- One of two opposed fingers that lift turned blanks of up to 3 kg out of a lathe.
- Blank: a neck 25 to 40 mm wide, and above it a head up to 10 mm wider on each side and 20 mm high. It must not drop if the grip slackens a little.
- Gripper jaw: a flat seat 4 mm behind the gripper's middle plane, with two M5 threads. With the jaws open they lie 25 and 39 mm from the centre line, 8 mm beyond the gripper's front face. The jaw's foot stands 0.5 mm out of that face.
- Each jaw closes by 12 mm and pushes with 240 N.
- Both fingers must meet in the middle plane.
- Wet with coolant. 3,000 a year.

Friction alone should not carry the blank, so the finger reaches past the head and closes on the neck below it. Its inner edge is hollowed by 14 mm behind the tip to clear the head, and a slope leads from there to the tip. Open, the tips stand 44 mm apart; closed, 20 mm. A head can be 60 mm wide and does not pass between them, so the gripper must come to the neck from the side; the open hollows, 72 mm apart, let the head in.

The shape is flat, so it is laser-cut from 6061-T6 and powder coated. At 8 mm thick and seated 4 mm behind the middle plane, the finger is centred on that plane, and both fingers can be the same part.

The most stressed place is where the hollow begins, about 19 mm wide. With 240 N at the very end of the tip, 49 mm away, the stress there is about 25 MPa, a small part of the alloy's strength. Two 5.5 mm holes take the jaw's screws. The finger starts 0.5 mm clear of the gripper's face, against the jaw's foot.

CAD program (build123d, mm):

```python
"""Finger, as it stands with the jaws open: x from the gripper's centre line, y along the gripper with its front face at 50, z from the jaw's seat."""

import math
from typing import NamedTuple
from build123d import *

ADD = Mode.ADD
CUT = Mode.SUBTRACT
PITCH = {3: 0.5, 4: 0.7, 5: 0.8, 6: 1, 8: 1.25, 10: 1.5, 16: 2, 20: 2.5}
CLEAR = {3: 3.4, 4: 4.5, 5: 5.5, 6: 6.6, 8: 9, 10: 11, 16: 18}
AXES = {"X": Vector(1, 0, 0), "Y": Vector(0, 1, 0), "Z": Vector(0, 0, 1)}


def corners(points, r=0):
    """A polygon (u, v[, r]) with its corners rounded."""
    if sum(a[0] * b[1] - a[1] * b[0] for a, b in zip(points, points[1:] + points[:1])) < 0:
        points = points[::-1]
    circles = []
    for before, p, after in zip(points[-1:] + points[:-1], points, points[1:] + points[:1]):
        here = Vector(*p[:2])
        a, b = (here - Vector(*before[:2])).normalized(), (Vector(*after[:2]) - here).normalized()
        radius = math.copysign(p[2] if len(p) > 2 else r, a.cross(b).Z)
        centre = here + Vector(-a.Y - b.Y, a.X + b.X) * (radius / (1 + a.dot(b)))
        circles.append((centre.X, centre.Y, radius))
    return circles


def rect(u0, u1, v0, v1, r=0):
    return corners([(u0, v0), (u1, v0), (u1, v1), (u0, v1)], r)


def polar(r, angle, at=(0, 0)):
    return at[0] + r * math.cos(math.radians(angle)), at[1] + r * math.sin(math.radians(angle))


def bearings_of(outline):
    """For each circle, the angles at which the outline meets it and leaves it."""
    leave = [math.degrees(math.atan2(b[1] - a[1], b[0] - a[0]) - math.acos((a[2] - b[2]) / math.dist(a[:2], b[:2])))
             for a, b in zip(outline, outline[1:] + outline[:1])]
    return [(a, a + (b - a) % 360 if c[2] > 0 else a - (a - b) % 360) for c, a, b in zip(outline, leave[-1:] + leave[:-1], leave)]


def sketch(outline):
    """The face inside an outline, on XY."""
    if len(outline) == 1:
        return Face(Wire([Edge.make_circle(outline[0][2], Plane((*outline[0][:2], 0)))]))
    arcs = [[Vector(*polar(r, t, (u, v))) for t in (a, (a + b) / 2, b)] for (u, v, r), (a, b) in zip(outline, bearings_of(outline))]
    edges = []
    for arc, following in zip(arcs, arcs[1:] + arcs[:1]):
        if (arc[0] - arc[2]).length > 1e-6:
            edges.append(Edge.make_three_point_arc(*arc))
        edges.append(Edge.make_line(arc[2], following[0]))
    return Face(Wire(edges))


def across(axis, level):
    return {"X": Plane.YZ.offset(level), "Y": Plane.XZ.offset(-level), "Z": Plane.XY.offset(level)}[axis]


def sign(side):
    return 1 if side[0] == "+" else -1


def on(side, level, spot=(0, 0), turn=0):
    """A place on a face that looks toward side; its z points out of the metal."""
    plane = across(side[1], level)
    return Plane(plane.from_local_coords(spot), plane.x_dir, AXES[side[1]] * sign(side)).location * Rot(0, 0, turn)


def pad(outline, axis, start, end, mode=ADD):
    extrude(across(axis, min(start, end)) * sketch(outline), abs(end - start), dir=AXES[axis], mode=mode)


def spin(profile, axis="Z", at=(0, 0), mode=ADD):
    """Revolves (diameter, level[, corner radius]) about an axis."""
    place = on("+" + axis, 0, at)
    half = sketch(corners([(d / 2, *rest) for d, *rest in profile]))
    revolve(place * (Plane.XZ * half), Axis(place.position, AXES[axis]), mode=mode)


def turned(profile):
    with BuildPart() as body:
        spin(profile)
    return body.part


class Holes(NamedTuple):
    """Drilled, tapped ("tap" blind, "thread" through) or reamed holes; sink is a spot face (diameter, height) over the level."""
    side: str
    level: float
    spots: list
    d: float
    depth: float
    kind: str = "drill"
    sink: tuple = ()

    @property
    def drill(self):
        return {"drill": self.d, "ream": round(self.d - 0.2, 1)}.get(self.kind) or round(self.d - PITCH[self.d] + 0.01, 1)

    @property
    def drilled(self):
        return self.depth + (3 * PITCH[self.d] if self.kind == "tap" else 1 if self.kind == "ream" else 0)

    def places(self, lift=0):
        return [on(self.side, self.level + sign(self.side) * lift, spot) for spot in self.spots]

    def tools(self):
        profile = [(0, self.sink[1]), self.sink, (self.sink[0], 0)] if self.sink else [(0, 0)]
        profile += [(self.d, 0), (self.d, -self.depth)]
        if self.drilled > self.depth:
            profile += [(self.drill, -self.depth), (self.drill, -self.drilled)]
        tool = turned(profile + [(0, -self.drilled - self.drill / 2 * math.tan(math.radians(20)))])
        return [place * tool for place in self.places()]

    def through(self, thickness, sink=()):
        """The matching clearance holes of a piece that lies on these."""
        return Holes(self.side, self.level + sign(self.side) * thickness, self.spots, CLEAR[self.d], thickness + 1, sink=sink)

    def threads(self):
        return [{"male": False, "d": self.d, "pitch": PITCH[self.d], "from": list(a.position), "to": list(b.position)}
                for a, b in zip(self.places(), self.places(-self.depth))]


def machine(*features):
    add([tool for feature in features for tool in feature.tools()], mode=CUT)


BEND_RADIUS, BEND_K = 1.5, 0.43


def allowance(angle, t):
    return math.radians(abs(angle)) * (BEND_RADIUS + BEND_K) * t


class Sheet(NamedTuple):
    """A blank on XY with its windows, drilled holes and bends (outermost first)."""
    t: float
    outline: list
    windows: list = []
    holes: list = []
    bends: list = []


def fold(flat, bend, t):
    a, b, width = Vector(*bend.start), Vector(*bend.end), allowance(bend.angle, t)
    line, length = Plane(a, b - a, (0, 0, 1)), (b - a).length
    zone = line * Solid.make_box(length + 0.2, width, t, Plane((-0.1, -width / 2, 0)))
    beyond = line.from_local_coords((length / 2, width / 2 + 1, t / 2))
    rest, flange = sorted(flat.cut(zone).solids(), key=lambda s: s.is_inside(beyond))
    hinge = Axis(line.from_local_coords((0, -width / 2, (BEND_RADIUS + 1) * t if bend.angle > 0 else -BEND_RADIUS * t)), (b - a) * bend.angle)
    with BuildPart() as folded:
        add(rest)
        revolve(line * (across("Y", -width / 2) * sketch(rect(0, length, 0, t))), hinge, abs(bend.angle))
        add(flange.translate(-line.y_dir * width).rotate(hinge, abs(bend.angle)))
    return folded.part


JAW_AT = 32
JAW_TAPS = Holes("+X", -4, [(JAW_AT - 7, 58), (JAW_AT + 7, 58)], 5, 10, "thread")
FINGER = Sheet(8, corners([(18, 50.5), (52, 50.5), (56, 90, 20), (40, 127), (22, 127), (22, 107), (36, 98, 6), (36, 74, 6), (18, 66)], 2), holes=[Holes("+Z", 8, JAW_TAPS.spots, CLEAR[5], 8)])
sheet = FINGER

with BuildPart() as blank:
    pad(sheet.outline, "Z", 0, sheet.t)
    for window in sheet.windows:
        pad(window, "Z", 0, sheet.t, CUT)
    machine(*sheet.holes)
    for bend in sheet.bends:
        add(fold(blank.part, bend, sheet.t), mode=Mode.REPLACE)

result = blank.part
```
